This is the case in which a striker's spring and pin wait, armed, inside a sand-filled fuse. It keeps the sand out.

From its mouth: a guide bush screws in, with an M14 × 1 thread from 1.5 to 6.8 mm, and tightens against the mouth by its 17 mm flange. The pin's tail, 11.8 mm across, slides between 6.8 and 41.8 mm. The spring, 7.8 mm across, stands on a seat at 49.5 mm and pushes with 79 N. A ceramic plug bears on the outside at 51 mm, with a 10 mm shoulder, and pulls back with the same 79 N. Its 5.0 mm spigot reaches through into the spring.

The case must fit between the two legs of a strap, 32 mm apart, leaving room for sand, and must conduct a short burst of current. It is put together by hand. We need 20,000 a year.

Someone has to tighten this on the bench, so I start from hexagon bar, 16 mm across flats, which takes a spanner without any milling. Brass conducts and cuts freely. The bar is sawn to length, faced at both ends to 51 mm, drilled and tapped. An ordinary 12 mm drill has a point 3.6 mm long, which would break through the floor, so it stops short and a flat-bottomed cutter finishes the bore.

The bore is 12 mm, which gives the pin's tail 0.1 mm a side over most of its travel. It stops 1.5 mm short of the end and leaves a floor with a 5.2 mm hole for the plug's spigot. Spring and plug push on this floor from opposite sides, so it is mainly squeezed.

The thread is 8.5 mm deep, more than the bush needs. Below it the 13 mm tapping hole runs on to 11 mm, so the tap has room to finish. The wall is thinnest at the thread, 1.0 mm at the flats, and it carries only 79 N and the tightening.

The model, in build123d:

```python
"""Striker housing. A cup of hexagon bar, tapped at its mouth for the guide bush."""

from build123d import *

PLAY = 0.2  # the plug's spigot in its hole, on the diameter
THREAD_D = 14
THREAD_PITCH = 1
THREAD_L = 8.5
HOUSING_AF, HOUSING_L, HOUSING_BORE, HOUSING_T, TAP_HOLE_L = 16, 51, 12, 1.5, 11
SPIGOT_D = 5

with BuildPart() as housing:
    with BuildSketch():
        RegularPolygon(HOUSING_AF / 2, 6, major_radius=False)
    extrude(amount=-HOUSING_L)
    Hole(THREAD_D / 2, THREAD_L)
    Hole((THREAD_D - THREAD_PITCH) / 2, TAP_HOLE_L)
    Hole(HOUSING_BORE / 2, HOUSING_L - HOUSING_T)
    Hole((SPIGOT_D + PLAY) / 2)

result = housing.part
```
